Each arm of a small quadcopter carries a speed controller in a heat-shrink sleeve. This part holds it there.

- Arm: flat anodised aluminium with bare, sharp edges, 11.6 mm wide at its narrowest, 24 mm from the motor's axis; the nearer edge there is 5.4 mm from the controller's centreline. It widens toward the body.
- Controller: centred 31.5 mm from the motor's axis; flat underside 25 × 10 mm, slightly uneven over its components; 2.3 g with its sleeve.
- In the hardest knock the craft is stopped at about 170 m/s², so the controller pulls with 0.4 N. Motor vibration is constant.
- A burnt controller must come off without tools that could mark the arm.
- 200 a year.

A pull of 0.4 N needs no screws or clips. Double-sided foam tape holds the controller, takes up the unevenness of the sleeve and softens vibration. It can be peeled away, or cut through with a thread, when a controller has to be changed.

The piece is 20 × 9 mm. That lies inside the controller's flat underside, and at the narrow part of the arm it stays about 0.9 mm or more from the edges, so no sticky rim hangs over to collect dirt. Over 180 mm² the pull comes to about 0.002 MPa, which is negligible for the adhesive.

At 1 mm thick, it lifts the sleeve clear of the arm's bare edges. The corners are rounded to 0.8 mm so that they do not start to peel. It is cut by laser straight from the tape, with no die to pay for.

The part in OpenSCAD (millimetres):

```openscad
// Foam pad.

$fn = 96;

BOARD_CORNER_R = 0.8;
TAPE_L = 20;
TAPE_W = 9;
TAPE_T = 1;

module rounded_rectangle(l, w, r) {
    offset(r = r)
        square([l - 2 * r, w - 2 * r], center = true);
}

linear_extrude(height = TAPE_T)
    rounded_rectangle(TAPE_L, TAPE_W, BOARD_CORNER_R);
```
